- Upper half of a split head that grips a ball, so that a suction cup can be set to a slope and stays there.
- Datum: the ball's centre; x along the head, y along the ball's stem, z up.
- Ball 28.5 mm, stem 14 mm. The stem must tilt 20° every way, and the ball must hold 33 Nm with the cup plumb.
- Behind the ball, the holder's face is 21 mm from the datum and 34 mm wide, and tilts along.
- Lower half: 25 mm thick, top face at z = -1.5; a 12 mm tongue, rounded to a 6 mm radius about a 5.2 mm hole at x = 21, z = 1.5; beside the tongue, from x = 0 outward, the face is cut down to z = -5; an M6 thread at x = -20.5.
- Bought parts: M6 x 20 screw with 1 mm lock washer, tightened to 7 Nm; 5 x 24 mm spring pin.
- The jaw swings open to release the ball. It stays clamped for years, in oil mist.
- Quantity: 800 a year.

Hinged at one end and screwed at the other, the jaw works as a lever. The screw's 5.8 kN becomes 5.8 × 41.5/21 = 11.5 kN on the ball, which holds about 56 Nm at a friction of 0.17. That is a dry value: oil mist can bring it down to 0.1, and then the ball holds 2 × 11.5 × 14.25 × 0.1 = 33 Nm, with nothing in hand. The screw must therefore be tightened to 9 Nm instead of 7, which puts 14.8 kN on the ball and holds 42 Nm oiled.

The seat is a spherical band 17 mm wide that flares to 26 mm at both faces; a bare stem meets it at 23°, which leaves a little for a fillet at the stem's root. The lower face is at z = 1.5, so a 3 mm gap keeps the load on the ball. A 12.3 mm slot takes the tongue, and the ears round the pin have a 6 mm radius. The pin is tight in the jaw and free in the tongue.

The floor under the screw is 7 mm thick, and 6.75 mm stays over the ball. This load never goes away, so the 7075, listed as T6, should be bought overaged to T73 against stress corrosion. I mill the jaw from bar. Its stress, by estimate about 220 MPa at 7 Nm and 280 MPa at 9 Nm, must be tested.

The model, in FreeCAD:

```python
"""Swivel jaw. Origin at the ball's centre."""

import math
import FreeCAD as App
import Part
from FreeCAD import Vector

M6_CLEAR = 6.6
EDGE, LEAD_IN = 0.5, 0.3  # chamfers: on edges and hole mouths, and on small ones
BALL_D = 28.5
HEAD_L, HEAD_T, HEAD_GAP, HEAD_EDGE = 54, 25, 3, 0.6
SEAT_W, SEAT_MOUTH_D = 17, 26
HINGE_R = 6
HINGE_PIN_D = 5
HINGE_ROOT_X = 13.5
HINGE_FILLET = 5.5
HINGE_AT = (HEAD_L / 2 - HINGE_R, HEAD_GAP / 2)
FORK_W = 12.3
FORK_TOP = 8
JAW_TOP, JAW_SCREW_X, JAW_SCREW_SEAT, JAW_CBORE_D = 21, -20.5, 8.5, 12.5


def polar(radius, angle):
    return radius * math.cos(math.radians(angle)), radius * math.sin(math.radians(angle))


def tangent_point(point, centre, radius, side):
    """Where a line from the point touches the circle; side 1 passes it on the left."""
    dx, dy = point[0] - centre[0], point[1] - centre[1]
    x, y = polar(radius, math.degrees(math.atan2(dy, dx) - side * math.acos(radius / math.hypot(dx, dy))))
    return centre[0] + x, centre[1] + y


def half_section(*points):
    """A closed outline of (diameter, z) points, to be revolved about z."""
    corners = [Vector(d / 2, 0, z) for d, z in points]
    return Part.Face(Part.makePolygon(corners + corners[:1]))


def through(d, length, mouth=EDGE):
    """What a hole from z = 0 to -length takes away, with both mouths chamfered."""
    section = half_section((0, 0), (d + 2 * mouth, 0), (d, -mouth), (d, mouth - length), (d + 2 * mouth, -length), (0, -length))
    return section.revolve(Vector(0, 0, 0), Vector(0, 0, 1), 360)


SEAT_THROAT_D = 2 * math.sqrt((BALL_D / 2) ** 2 - (SEAT_W / 2) ** 2)


def ball_seat():
    """The room for the ball: a spherical band, flared to both faces for the stem."""
    low = Vector(SEAT_THROAT_D / 2, -SEAT_W / 2, 0)
    high = Vector(SEAT_THROAT_D / 2, SEAT_W / 2, 0)
    band = Part.Arc(low, Vector(BALL_D / 2, 0, 0), high).toShape()
    flares = Part.makePolygon([
        high, Vector(SEAT_MOUTH_D / 2, HEAD_T / 2, 0), Vector(0, HEAD_T / 2, 0),
        Vector(0, -HEAD_T / 2, 0), Vector(SEAT_MOUTH_D / 2, -HEAD_T / 2, 0), low,
    ])
    section = Part.Face(Part.Wire([band] + flares.Edges))
    return section.revolve(Vector(0, 0, 0), Vector(0, 1, 0), 360)


def swivel_jaw_outline():
    face, end = HEAD_GAP / 2, HEAD_L / 2
    shoulder = JAW_TOP - face
    ear = tangent_point((HINGE_ROOT_X, face), HINGE_AT, HINGE_R, -1)

    def at(x, z, offset=(0, 0)):
        return Vector(x + offset[0], -HEAD_T / 2, z + offset[1])

    # the fillet at the hinge's root
    slope = math.degrees(math.atan2(face - ear[1], ear[0] - HINGE_ROOT_X))
    setback = HINGE_FILLET * math.tan(math.radians(slope / 2))
    root_start = at(HINGE_ROOT_X - setback, face)
    root_middle = at(HINGE_ROOT_X - setback, face - HINGE_FILLET, polar(HINGE_FILLET, 90 - slope / 2))
    root_end = at(HINGE_ROOT_X, face, polar(setback, -slope))

    curves = [
        Part.LineSegment(at(-end, face), root_start),
        Part.Arc(root_start, root_middle, root_end),
        Part.LineSegment(root_end, at(*ear)),
        Part.Arc(at(*ear), at(HINGE_AT[0], HINGE_AT[1] - HINGE_R), at(end, face)),
        Part.Arc(at(end, face), at(end - shoulder, face, polar(shoulder, 45)), at(end - shoulder, JAW_TOP)),
        Part.LineSegment(at(end - shoulder, JAW_TOP), at(shoulder - end, JAW_TOP)),
        Part.Arc(at(shoulder - end, JAW_TOP), at(shoulder - end, face, polar(shoulder, 135)), at(-end, face)),
    ]
    return Part.Face(Part.Wire([c.toShape() for c in curves]))


jaw = swivel_jaw_outline().extrude(Vector(0, HEAD_T, 0))
jaw = jaw.makeChamfer(HEAD_EDGE, [e for e in jaw.Edges if abs(abs(e.CenterOfMass.y) - HEAD_T / 2) < 1e-4])

fork = Part.makeBox(HEAD_L, FORK_W, HEAD_T, Vector(0, -FORK_W / 2, FORK_TOP - HEAD_T))
jaw = jaw.cut(fork)
jaw = jaw.cut(ball_seat())

pin_hole = through(HINGE_PIN_D, HEAD_T, LEAD_IN)
pin_hole.Placement = App.Placement(Vector(HINGE_AT[0], -HEAD_T / 2, HINGE_AT[1]), App.Rotation(Vector(1, 0, 0), 90))
jaw = jaw.cut(pin_hole)

jaw = jaw.cut(Part.makeCylinder(JAW_CBORE_D / 2, JAW_TOP, Vector(JAW_SCREW_X, 0, JAW_SCREW_SEAT)))
jaw = jaw.cut(Part.makeCylinder(M6_CLEAR / 2, JAW_TOP, Vector(JAW_SCREW_X, 0, 0)))

result = jaw
Part.show(result)
```
